Please design the rear lashing eye of an 813 kg tracked mower. Two of them hold it on a trailer; nobody lifts by them.

Under 0.8 g fore and aft the rear pair takes 6.4 kN; the trailer's end boards take loads across the machine. With straps at 45° that is 4.5 kN an eye, pulling rearward and down. The strap hook is 14 mm thick and needs an opening of at least 25 mm.

Measure y rearward and z up from the machine's datum. The eye stands on the housing's upright rear wall, 4 mm steel with its outer face at y 486. The wall is flat up to z 268, where it bends forward into the roof. A curtain's clamping strip covers it up to z 227. Beside the eye, a rib ends 25 mm inboard of its middle plane.

It lives in mud and rain. 60 a year.

A strap pulls in one upright plane, so a flat plate standing in that plane is enough. It is laser-cut from 8 mm S235 and welded edge-on to the wall, with no bend or machining.

The hole is 30 mm, which lets the 14 mm hook in and turn. About 11 mm of metal remains round it. The outer corners have 26 mm radii on a 53 mm height, so the end is nearly a half circle and has no point to catch on.

The plate starts at z 232, 5 mm above the clamping strip. Its top reaches z 285, past the wall's bend, so only the lower 36 mm meets flat wall. I count only that length. The pull gives about 155 N m there; on 8 x 36 mm this is 90 MPa, plus 11 MPa of direct tension. The thin wall behind the weld is the part to watch in a pull test.

The part in FreeCAD (millimetres):

```python
"""Tie eye."""

from math import cos, radians

import FreeCAD as App
import Part
from FreeCAD import Vector

WALL_Y = 486
LUG_T = 8
END_Y = 552
BOTTOM_Z, TOP_Z = 232, 285
CORNER_R = 26


def point(y, z):
    """A point on the lug's low x side."""
    return Vector(-LUG_T / 2, y, z)


arc_y = END_Y - CORNER_R
low_z, high_z = BOTTOM_Z + CORNER_R, TOP_Z - CORNER_R
diag = CORNER_R * cos(radians(45))

outline = Part.Wire([
    Part.LineSegment(point(WALL_Y, BOTTOM_Z), point(arc_y, BOTTOM_Z)).toShape(),
    Part.Arc(point(arc_y, BOTTOM_Z), point(arc_y + diag, low_z - diag), point(END_Y, low_z)).toShape(),
    Part.LineSegment(point(END_Y, low_z), point(END_Y, high_z)).toShape(),
    Part.Arc(point(END_Y, high_z), point(arc_y + diag, high_z + diag), point(arc_y, TOP_Z)).toShape(),
    Part.LineSegment(point(arc_y, TOP_Z), point(WALL_Y, TOP_Z)).toShape(),
    Part.LineSegment(point(WALL_Y, TOP_Z), point(WALL_Y, BOTTOM_Z)).toShape(),
])

eye = Part.Face(outline).extrude(Vector(LUG_T, 0, 0))
eye = eye.cut(Part.makeCylinder(30 / 2, LUG_T, point(526, 258.5), Vector(1, 0, 0)))

result = eye
Part.show(result)
```
